This closes the computer case at the back of an outdoor research rover and serves as the shelf for its radios; ten a year, dry weather, with up to 150 N when someone leans on the router. The open case is 268 mm wide and 144 mm deep outside, and from the middle of its front top edge its M4 nuts sit in both sides 11 mm down, at 22 and 122 mm back. A 200 x 136 mm router with two M4 threads 120 mm apart is centred 22 mm right and 78 mm back, a radio post stands 30 mm right and 154 mm back, a receiver 92 mm left and 148 mm back, and their leads enter through a 20 mm grommet 104 mm left and 42 mm back. A stop button on the case's rear has its top 26 mm below the edge and must stay free.

The post and the receiver stand behind the case, so the lid has to overhang it. I bend a shallow tray from 2 mm 5052, open downward, 272.6 x 171 mm and 46 mm high. It reaches 24 mm past the case's rear.

The side walls straddle the case with 0.3 mm a side and lap it by 20 mm, which covers the nuts. The rear wall ends at the same height, 6 mm above the stop button.

Even taken as a flat strip with 150 N at its middle, the top sees about 90 MPa, against 190 at yield, and the bent front and rear walls stiffen it further. The load goes down through the four side screws.

Their holes are 5.5 mm for M4, because they must meet nuts across several bends. The radios' holes are 4.5 mm, with screws from below. The corners stay open, so nothing needs welding.

CAD program (build123d, mm):

```python
"""Rear lid, as it sits on the rover: x runs to the rover's left, y to its rear, z up.
The middle of the case's front top edge is at (0, 288, 378)."""

import math
from build123d import *

def at(origin, axis=(0, 0, 1), across=None):
    """A place whose z runs along axis. Screws bear on its origin, and holes run down from it."""
    return Location(Plane(origin=origin, x_dir=across, z_dir=axis))


def each(frames, places):
    return [frame * place for frame in frames for place in places]


def tan(degrees):
    return math.tan(math.radians(degrees))


SIDES = (-1, 1)
FLIP = Rot(180, 0, 0)
DOWN = (Align.CENTER, Align.CENTER, Align.MAX)
CLEAR = {2.5: 2.9, 3: 3.4, 4: 4.5, 5: 5.5, 6: 6.6, 8: 9}
WIDE_M4 = 5.5
COVER_PLAY = 0.3  # a side, where one bent piece straddles another
SHEET, SHEET_R = 2, 3
GROMMET_HOLE = 20
CASE_X = 134
CASE_FRONT = 288
CASE_REAR = 432
LID_X, LID_REAR, LID_Z, LID_H = CASE_X + COVER_PLAY + SHEET, 456, 404, 46
ROUTER = Pos(-22, 366, LID_Z)
RADIO_POST, RECEIVER = Pos(-30, 442, LID_Z), Pos(92, 436, LID_Z)
LID_SCREWS = [at((side * LID_X, y, LID_Z - LID_H + 9), (side, 0, 0)) for side in SIDES for y in (CASE_FRONT + 22, CASE_REAR - 22)]
ROUTER_SCREWS = [Pos(side * 60, 0, -SHEET) * FLIP for side in SIDES]
UNDER_LID = Pos(0, 0, -SHEET) * FLIP
LID_GROMMET = Pos(104, 330, LID_Z)


def holes(places, d, depth, start=0):
    with Locations(*[place * Pos(0, 0, -start) for place in places]):
        Cylinder(d / 2, depth, align=DOWN, mode=Mode.SUBTRACT)


def panel(*corners):
    return Face(Wire.make_polygon(corners))


def folded(t, r, outward, base, *flanges):
    """Sheet metal: a base panel and flanges (parent's number, corners), all given on the outer face with sharp edges.
    A flange's first two corners lie on its bend, which gets the inside radius r, and reliefs where the parent runs on."""
    faces, normals, bends = [panel(*base)], [Vector(outward)], []
    for parent, corners in flanges:
        a, b, c = (Vector(corner) for corner in corners[:3])
        along, normal = (b - a).normalized(), normals[parent]
        on = along.cross(normal)
        on = -on if faces[parent].is_inside((a + b) / 2 + on) else on
        leg = (c - a - along * (c - a).dot(along)).normalized()
        angle, convex = on.get_angle(leg), leg.dot(normal) < 0
        setback = (r + t * convex) * tan(angle / 2)
        p, q = a - on * setback, b - on * setback
        for end, way in ((p, -along), (q, along)):
            if faces[parent].is_inside(end + way * (r + t + 1) + on * setback / 2):
                faces[parent] -= panel(end - on * t, end - on * t + way * t, end + on * (setback + t) + way * t, end + on * (setback + t))
            else:
                faces[parent] -= panel(end, end + way * (r + t + 1), end + way * (r + t + 1) + on * (setback + t), end + on * (setback + t))
        faces[parent] -= panel(p, q, b + on, a + on)
        slants = [edge * setback / edge.dot(leg) for edge in (Vector(corners[-1]) - a, c - b)]
        faces.append(panel(*[end + (slant if abs(slant.dot(along)) > 1 else leg * setback) for end, slant in zip((a, b), slants)], *corners[2:]))
        axis = Axis(p + normal * (-r - t if convex else r), on.cross(leg))
        normals.append(normal.rotate(Axis((0, 0, 0), axis.direction), angle))
        bends.append(Solid.revolve(panel(p, q, q - normal * t, p - normal * t), angle, axis))
    add([*(Solid.extrude(face.face(), normal * -t) for face, normal in zip(faces, normals)), *bends])


def folded_box(x, front, rear, z, height):
    """A panel at z with four walls; height is negative for a lid."""
    base = [Vector(-x, front, z), Vector(x, front, z), Vector(x, rear, z), Vector(-x, rear, z)]
    up, relief, walls = Vector(0, 0, math.copysign(1, height)), SHEET + SHEET_R + 0.5, []
    for k, (a, b) in enumerate(zip(base, base[1:] + base[:1])):
        along, gap = (b - a).normalized(), (0.5, SHEET + 0.4)[k % 2]
        edge = [(relief, 0), (relief, relief + 1), (gap, relief + 1), (gap, abs(height))]
        left, right = ([end + way * s + up * h for s, h in edge] for end, way in ((a, along), (b, -along)))
        walls.append((0, [left[0], *right, *left[:0:-1]]))
    folded(SHEET, SHEET_R, -up, base, *walls)


with BuildPart() as lid:
    folded_box(LID_X, CASE_FRONT - SHEET - 1, LID_REAR, LID_Z, -LID_H)
    holes(LID_SCREWS, WIDE_M4, SHEET)
    holes([LID_GROMMET], GROMMET_HOLE, SHEET)
    holes([*each([ROUTER], ROUTER_SCREWS), RADIO_POST * UNDER_LID, RECEIVER * UNDER_LID], CLEAR[4], SHEET)

result = lid.part
```
